For damp gas, the user of our vacuum pump unscrews a knob to let air into the second stage. This tube carries that air and is the seat for a valve at each end. 3,000 a year.

Heights are from the top of the iron rear cover.

- Below: a 12 mm reamed socket, 19 mm deep, sealed against vacuum. A sprung 10 mm PTFE ball shuts upwards on the tube's end at −10, on a 5 mm circle.
- Case roof: 14.5 mm opening, outer face at 35.
- A 2.5 mm brass flange with a 12.1 mm hole carries the tube, underside at 35.8. It is to be brazed on. Between it and the roof lies a 1 mm rubber gasket with a 14 mm hole, squeezed to 0.8 mm.
- Knob: 12 mm skirt from 40 to 46 when shut, sealed to the tube, then M10×1. Its rubber disc closes the tube at 56. An M2.5 stop screw, centred at 47.25 when shut, must end the travel after 2 mm.

Both seals are 9.5 × 1.5 mm O-rings. A 1.2 mm jet downstream limits the flow. Vacuum pulls down with 0.1 × 113 = 11 N.

Everything on this tube is round and on one axis, so it is turned in one piece, 66 mm long, from free-cutting brass. Brass also brazes well. It is nickel-plated after brazing, so the heat can't spoil the plating.

The 5 mm bore runs right through. Its lower edge is the ball's seat, and it has 17 times the area of the 1.2 mm jet, so it doesn't throttle. At the top a cone leaves a 7 mm nose, a narrow ring for the rubber disc.

Both ends are 11.9 mm where they enter socket and skirt. The O-ring grooves have a 9.7 mm root, which squeezes the 1.5 mm cord to 1.15 mm, or 23%. The upper ring is still covered with the knob fully open.

Between them the tube is 14 mm, and its upper shoulder carries the flange. Its lower shoulder stays 1 mm above the cover, so the flange alone sets the height.

The stop screw runs in a 5 mm wide waist and meets its upper edge after 2 mm. The wall there is 1.5 mm.

CAD program (build123d, mm):

```python
"""Ballast tube."""

from build123d import *

AXIS = 105
SQUEEZED = 0.8
PLAY = 0.05
STACK_TOP = 48
CASE_TOP = 83
ROOF = AXIS + CASE_TOP
PORT_Z = ROOF + SQUEEZED
BALLAST_Z = AXIS + STACK_TOP
TUBE_D, TUBE_FIT, TUBE_BORE, TUBE_THREAD, TUBE_NOSE = 14, 12, 5, 10, 7
TUBE_DROP, TUBE_SHOULDER, TUBE_NECK, TUBE_THREAD_END, TUBE_TOP = 10, PORT_Z - BALLAST_Z, 45.5, 54, 56
TUBE_GROOVES = [(9.7, -7, 2), (9.7, 42.5, 2)]  # for O-rings of 1.5 mm cord
TUBE_WAIST = (8, TUBE_NECK, 5)  # the knob's stop screw runs in it
TUBE_LOWER = [(TUBE_FIT / 2 - 0.5, -TUBE_DROP), (TUBE_FIT / 2 - PLAY, 1 - TUBE_DROP), (TUBE_FIT / 2 - PLAY, 1), (TUBE_D / 2, 1)]
TUBE_UPPER = [(TUBE_D / 2, TUBE_SHOULDER), (TUBE_FIT / 2 - PLAY, TUBE_SHOULDER), (TUBE_FIT / 2 - PLAY, TUBE_NECK), (TUBE_THREAD / 2, TUBE_NECK),
              (TUBE_THREAD / 2, TUBE_THREAD_END - 0.5), (TUBE_NOSE / 2, TUBE_TOP)]


def spin(points, mode=Mode.ADD):
    with BuildSketch(Plane.XZ) as half:
        Polygon(*points, align=None)
    revolve(half.sketch, Axis.Z, mode=mode)


def groove(root, z, width):
    spin([(root / 2, z), (root / 2 + 2, z), (root / 2 + 2, z + width), (root / 2, z + width)], Mode.SUBTRACT)


with BuildPart() as p:
    spin([(TUBE_BORE / 2, -TUBE_DROP), *TUBE_LOWER, *TUBE_UPPER, (TUBE_BORE / 2, TUBE_TOP)])
    for cut in (*TUBE_GROOVES, TUBE_WAIST):
        groove(*cut)

result = p.part
```
